- Carries a 35 g battery behind the two-post mast of a small robot, and screens the running belts from its leads.
- Datum: y = 0 at the right post's outer face, positive to the left; z = 0 at the deck.
- Posts: 6.35 mm wide, at y = 0 to 6.35 and 126.5 to 132.8. Pads 3 mm thick hold the panel off them.
- Ties 2.5 mm wide go round each post's rear bar at z = 85 and 121.
- Battery: 31 wide, 54 high, 12 thick, centred at y = 6, top at z = 116. It is held by a 25 × 26 mm patch centred at z = 102 and must come off by hand.
- Power lead: clips of 12 × 8 mm at y = 29, z = 57 and y = 47, z = 115.
- A servo fills y below 2.5 up to z = 72.5. Its back must stay reachable.
- Keep above z = 35, clear of the lower pulleys, and below z = 145.
- One robot a year.

With only a 35 g battery to carry, a 5 mm foam board is stiff enough across the posts and adds little weight high up. It is cut flat, holes included.

The panel runs from z = 48 to 128.5. Its left edge is flush with the left post. On the right it extends past the post to y = -14, because nearly a third of the battery's width lies out there. Below z = 73.5 that side is cut back to y = 13, which leaves the servo open from behind. The battery's lower end overhangs this step, but its patch is wholly on the board.

Six 4 mm holes take the ties, centred 1.5 mm beside the posts' faces. The right post has a pair at each height. The left post needs only the inner one, since its ties go round the panel's edge.

The area between the posts gives the power lead a flat surface for both clips, away from the belts.

The model, in build123d:

```python
"""Battery panel. x is the brief's y less 55, and y is the brief's z plus 55; z = 0 is the rear face, which carries the battery."""

from build123d import *

DECK_W = 158.8
RAIL_T = 9.5
RAIL_Y = DECK_W / 2 - RAIL_T / 2
UPRIGHT_T = 6.35
RIGHT_OUT = -55
RIGHT_IN = RIGHT_OUT + UPRIGHT_T
LEFT_IN, LEFT_OUT = RAIL_Y - UPRIGHT_T / 2, RAIL_Y + UPRIGHT_T / 2
PANEL_TIE_Z = (140, 176)
BOARD_T = 5
PANEL_TOP, PANEL_STEP, PANEL_BOTTOM = 183.5, 128.5, 103
PANEL_TOP_Y, PANEL_WING_Y, PANEL_STEP_Y = -64, -69, -42
PANEL_TIE_HOLE, PANEL_TIE_OFF = 4, 1.5
PANEL_OUTLINE = [(PANEL_STEP_Y, PANEL_BOTTOM), (LEFT_OUT, PANEL_BOTTOM), (LEFT_OUT, PANEL_TOP), (PANEL_TOP_Y, PANEL_TOP), (PANEL_WING_Y, PANEL_STEP), (PANEL_STEP_Y, PANEL_STEP)]
PANEL_TIE_HOLES = [(y + way * PANEL_TIE_OFF, z) for y, way in ((RIGHT_OUT, -1), (RIGHT_IN, 1), (LEFT_IN, -1)) for z in PANEL_TIE_Z]

with BuildPart() as panel:
    with BuildSketch():
        Polygon(*PANEL_OUTLINE, align=None)
    extrude(amount=BOARD_T)
    with Locations(*PANEL_TIE_HOLES):
        Hole(PANEL_TIE_HOLE / 2)

result = panel.part
```
